This piece leads air from the fan through the core of a 230 V cabinet heater and guards the outlet; every opening stays under 12.5 mm. Measure x from the centre plane, y inward from the housing's outlet face, z from its back.

- Outlet window: 74 mm wide, z 7 to 112, in a wall ending by y 4.1.
- Core: fins 70 wide at y 14.5 to 39.5, end brackets 71.6 wide filling z 8.7 to 108.3. Bare live tabs come down to z 9.0.
- Fan face: y 55. Lugs 7.5 wide at x ±35.75 reach forward to y 42.2, over z 18.5 to 26.5 and 90.5 to 98.5.
- Seats at z 5.6 and 8.1, drawn together by 2.9 mm screws at x ±16, y 48.5.

Outlet air reaches 50 + 65 = 115 °C. With the fan stalled, the fins reach about 145 °C. We build 20,000 a year.

The duct passes 1 mm from fins at 145 °C and under bare live tabs, so it must insulate while hot. I mould it in PPS-GF40.

Duct and grille are one piece. The duct is 72 x 100.5 mm inside at the front and widens by 0.5° per side toward the fan, so it leaves its core and slides over the brackets. Its 2.5 mm floor fills the gap between the seats. Notches in the rear edge clear the four lugs and the two screws.

A 73 x 104.2 frame enters the window. The duct behind it is wider and reaches about 1.5 mm behind the window's sides, so the grille cannot be pulled out.

Nine slats, 3 thick at 11.9 pitch, leave gaps of 8.9 to 9.1 mm, under the 12.5 limit. A 2.6 mm rib behind them halves their 70 mm span. Slats, rib and duct all release along the air's path, so the mould needs no slides.

The part in CadQuery (millimetres):

```python
"""Grille."""

from math import radians, tan
import cadquery as cq

WALL = 2.5
PLAY = 0.2
WALL_R = 1.2
DRAFT = 0.5
WALL_DRAFT = 1
SHUT_OFF = 3
SILL = 7
CLEAR = 3.4
SLATS, SLAT_PITCH, SLAT, TOP_SLAT, PROUD, SLAT_BACK = 9, 11.9, (73, 3), 110, 5, 0.5
MULLION_W, MULLION_Y, RIM = 2.6, 4, 1.5
DUCT, DUCT_FLOOR, DUCT_Y = (72, 100.5), 8.5, 6.7
DUCT_Z = DUCT_FLOOR + DUCT[1] / 2
AXIS_Z = 58.5
CORE_SCREWS = [(-16, 48.5), (16, 48.5)]
FAN_Y = 55
FAN_PITCH = 71.5
LUG_W = 7.5
LUG_L = 12.8
CORE_SEAT = DUCT_FLOOR - (CORE_SCREWS[0][1] - DUCT_Y) * tan(radians(DRAFT))
FAN_HOLES = [(i * FAN_PITCH / 2, AXIS_Z + k * FAN_PITCH / 2) for i in (-1, 1) for k in (-1, 1)]


def run(height, angle):
    return height * tan(radians(angle))


def grown(size, by):
    return size[0] + 2 * by, size[1] + 2 * by


def pad(size, start, end, at, draft):
    """Rectangular blocks along -y, narrowing by their draft from start to end."""
    return (
        cq.Workplane("XZ", origin=(0, start, 0))
        .pushPoints(at)
        .rect(*size)
        .extrude(start - end, taper=draft)
    )


def duct_notches():
    """Notches in the duct's rear edge for the fan lugs and the core screws."""
    lugs = pad((9, LUG_W + 3), FAN_Y, FAN_Y - LUG_L - PLAY, FAN_HOLES, SHUT_OFF)
    at = [(x, CORE_SEAT - 1) for x, _ in CORE_SCREWS]
    return lugs.union(pad((CLEAR + 1, 6), FAN_Y, CORE_SCREWS[0][1] - 2, at, SHUT_OFF))


middle, span = [(0, DUCT_Z)], (SLATS - 1) * SLAT_PITCH
rear, top, bottom = grown(DUCT, run(FAN_Y - DUCT_Y, DRAFT)), TOP_SLAT + SLAT[1] / 2, SILL + 0.3

# the duct's block with the slat frame in front, filleted where they meet
grille = (
    pad(grown(rear, WALL), FAN_Y, DUCT_Y - WALL, middle, DRAFT)
    .union(pad((SLAT[0], top - bottom), DUCT_Y, SLAT_BACK, [(0, (top + bottom) / 2)], DRAFT))
    .edges(
        cq.selectors.BoxSelector(
            (-SLAT[0] / 2 - 0.5, DUCT_Y - WALL - 0.1, SILL),
            (SLAT[0] / 2 + 0.5, DUCT_Y - WALL + 0.1, top - 0.5),
        )
    )
    .fillet(WALL_R)
)

# rounds the duct's outside corners
outline = cq.Sketch().rect(*grown(rear, WALL)).vertices().fillet(WALL)
envelope = (
    cq.Workplane("XZ", origin=(0, FAN_Y, DUCT_Z))
    .placeSketch(outline)
    .extrude(FAN_Y, taper=DRAFT)
)
grille = grille.intersect(envelope)

# the duct's inside and the opening in the slat frame
grille = grille.cut(pad(rear, FAN_Y, DUCT_Y, middle, DRAFT).edges("not >Y").fillet(WALL_R))
grille = grille.cut(pad((SLAT[0] - 2 * RIM, DUCT[1] - 1), DUCT_Y + WALL_R, SLAT_BACK, middle, DRAFT))

# slats and the mullion behind them
slats = pad(SLAT, SLAT_BACK, -PROUD, [(0, TOP_SLAT - k * SLAT_PITCH) for k in range(SLATS)], WALL_DRAFT)
mullion = (
    cq.Workplane(cq.Plane((0, SLAT_BACK, TOP_SLAT - span / 2), (1, 0, 0), (0, 1, 0)))
    .rect(MULLION_W, span + WALL)
    .extrude(MULLION_Y - SLAT_BACK, taper=WALL_DRAFT)
)
grille = grille.union(slats).union(mullion).cut(duct_notches())

result = grille
```
